Under the waste crate of a packing machine, a lengthwise member supports the inner ends of the crate shelf's bearers. It fits between two cross members, 50 mm high, whose facing sides are 1,035 mm apart; measured from the front one, the bearers cross at 395 and 825 mm and must rest level with the tops of both cross members. The full crate puts about 120 N on it at the first bearer, rinse water reaches every side, and 12 are needed a year.

Strength asks little here: 120 x 395 x 640 / 1,035 = 29 N m, or about 7 MPa in a 50 x 50 x 1.5 mm tube. Height decides the section. At 50 mm the rail is flush with the cross members above and below, so the bearers land without packing pieces.

The material is 304 stainless, for the rinsing. The rail is sawn square at both ends to 1,035 mm and TIG welded between the flat sides of its neighbours, which close the tube. It sags about 0.1 mm under the crate. The bearers are welded on top, so it has no holes.

The part in build123d (millimetres):

```python
"""Rear centre rail."""

import math
from build123d import *

X, Y, Z = Vector(1, 0, 0), Vector(0, 1, 0), Vector(0, 0, 1)
CUT = Mode.SUBTRACT


def tan(degrees):
    return math.tan(math.radians(degrees))


def across(axis, value):
    """The sketch plane across an axis, with the other two axes in their order, and the way along that axis."""
    return {"x": (Plane.YZ.offset(value), X), "y": (Plane.XZ.offset(-value), Y), "z": (Plane.XY.offset(value), Z)}[axis]


def prism(axis, lo, hi, outline, radius=0, mode=Mode.ADD):
    """An outline with rounded corners, extruded along an axis."""
    plane, way = across(axis, lo)
    with BuildSketch(plane) as sketch:
        Polygon(*outline, align=None)
        if radius:
            fillet(sketch.vertices(), radius)
    extrude(sketch.sketch, hi - lo, dir=way, mode=mode)


LENGTH = 2060
TUBE, WALL, LIGHT_WALL, CORNER = 50, 2, 1.5, 3
DROP_X = 235
LOW_CROSS_X = 740


def tube(length, start=0, end=0, w=TUBE, h=TUBE, wall=WALL):
    """Box tube along X; its ends are bevelled about the centre line."""
    with BuildSketch(Plane.YZ.offset(-h)) as section:
        RectangleRounded(w, h, CORNER)
        RectangleRounded(w - 2 * wall, h - 2 * wall, CORNER - wall, mode=CUT)
    extrude(section.sketch, length + 2 * h)
    prism("y", -w, w, [(-h * tan(start), -h), (length - h * tan(end), -h), (length + h * tan(end), h), (h * tan(start), h)], mode=Mode.INTERSECT)


with BuildPart() as p:
    tube(LENGTH - DROP_X - LOW_CROSS_X - TUBE, wall=LIGHT_WALL)

result = p.part
```
